In a small outer-rotor motor, a ring holds fourteen magnets and closes the magnetic path behind them.

Neighbours, with heights from the motor's mounting face:
- Magnets: 4.4 mm long, from height 4.9 to 9.3, with outer faces on a 22.36 mm circle. Each weighs 0.127 g and is glued in.
- Aluminium bell above: a spigot 22.87 mm across, from 9.3 to 10.1, which the ring is pressed and bonded onto. Over it lies a flange 24.4 mm across.

The rotor reaches 40,300 rpm unloaded. Mass at this radius slows the motor's response, so it should be no heavier than the magnetic path needs. It is used in wet grass. 2,000 a year.

The path for the flux calls for iron, so aluminium is out. S355 steel carries the flux well and is easily turned from tube; blackening slows rust.

The bore is 22.4 mm, 0.04 over the magnets for glue, and the outside is 24.4, flush with the bell's flange. That leaves 1 mm of steel behind the magnets. It works close to saturation, which I accept to keep the rim light.

At full speed each magnet presses outwards with 0.000127 x 0.0107 x 4,220² = 24 N. The ring takes that directly, and the glue only keeps the magnets in place.

For the top 0.8 mm the bore opens to 22.8 mm, a 0.07 mm press on the spigot. A short cone leads from one bore to the other. The step lets the bell have a thicker spigot than the magnet bore would allow, and 0.8 mm of steel remains round it. The lower outer edge has a 0.2 mm chamfer.

The part in CadQuery (millimetres):

```python
"""Flux ring."""

import cadquery as cq

BELL_D, RING_Z, RING_CHAMFER = 24.4, (4.9, 10.1), 0.2
RING_BORE, RING_SEAT = 22.4, 22.8  # 1 mm of steel carries the flux behind the magnets; above them the bore opens out for the bell's spigot
BELL_Z = 9.3

(low, high), rim, bore, seat = RING_Z, BELL_D / 2, RING_BORE / 2, RING_SEAT / 2
ring = (
    cq.Workplane("XZ")
    .polyline([(bore, low), (rim, low), (rim, high), (seat, high), (seat, BELL_Z), (bore, BELL_Z - (seat - bore))])
    .close()
    .revolve(360, (0, 0, 0), (0, 1, 0))
    .faces("<Z")
    .edges(cq.selectors.RadiusNthSelector(-1))
    .chamfer(RING_CHAMFER)
)

result = ring
```
